Two of these parts together grip the tube of a linear actuator and let it swing on a cross axis while it drives a lift. The tube is 30 mm wide along that axis and 36 mm the other way, and it must not be drilled. On each side stands a fixed steel block, 12 mm thick, with a 12 mm bore and its inner face 26 mm from the tube's centre. The actuator pushes or pulls with up to 1,000 N and swings through about 47°. From 12 mm below the axis, the grip moves between two rails that are 44 mm apart. Four parts are needed a year, and any two should pair up.

Since the tube can't be drilled, friction has to hold 1,000 N. Each half has a 36.2 mm wide jaw that bears on the tube's flat, and a 1 mm slit between the halves lets two M5 screws clamp. At 3 N·m a screw pulls about 3,000 N. Two screws on two faces with friction 0.25 hold 3,000 N.

Each half has one clear and one tapped hole, so two equal pieces make a pair. The screw heads are sunk, and the pair is 43 mm wide, so it passes between the rails.

The pivot pin is milled in one with the half. Its 11.92 mm journal runs in the block, and a 16 mm collar stops 0.3 mm short of it. Half the load, 500 N at 6.3 mm, bends the pin with only 19 MPa. I choose 7075-T6 for the threads and the journal. Pin, outline and holes are cut from one side and the jaw from the other.

CAD program (CadQuery, mm):

```python
"""Trunnion half. Two of these clamp the actuator's tube; each has one clear and one tapped hole."""

import cadquery as cq

CLEAR, HEAD_BORE = {2.5: 2.9, 3: 3.4, 4: 4.5, 5: 5.5, 6: 6.6}, 9
RUNNING = 0.08
BUSH_D = 12
LIFT_TUBE = (30, 36)
CLAMP_W, CLAMP_H, CLAMP_L, CLAMP_SLIT, CLAMP_SCREW, CLAMP_SEAT = 43, 58, 20, 1, 22.5, 16  # 3 N m on each screw holds 3000 N
CLAMP_JAW, CLAMP_RELIEF = LIFT_TUBE[1] + 0.2, 8
TRUNNION_COLLAR_D, TRUNNION_SHOULDER, TRUNNION_END = 16, 25.7, 38.5

pin = BUSH_D - RUNNING
half = (
    cq.Workplane("XY", origin=(0, 0, CLAMP_SLIT / 2))
    .box(CLAMP_H, CLAMP_L, (CLAMP_W - CLAMP_SLIT) / 2, centered=(True, True, False))
    .cut(cq.Workplane("XY").box(CLAMP_JAW, CLAMP_L, LIFT_TUBE[0]))
)
half = (
    half.faces(">Z").workplane()
    .pushPoints([(CLAMP_SCREW, 0)])
    .cboreHole(CLEAR[5], HEAD_BORE, CLAMP_W / 2 - CLAMP_SEAT)
    .faces(">Z").workplane()
    .pushPoints([(-CLAMP_SCREW, 0)])
    .cboreHole(5, CLEAR[5], CLAMP_RELIEF)
)
half = (
    half.faces(">Z").workplane()
    .circle(TRUNNION_COLLAR_D / 2)
    .extrude(TRUNNION_SHOULDER - CLAMP_W / 2)
    .faces(">Z").workplane()
    .circle(pin / 2)
    .extrude(TRUNNION_END - TRUNNION_SHOULDER)
    .faces(">Z").edges()
    .chamfer(0.5)
)

result = half
```
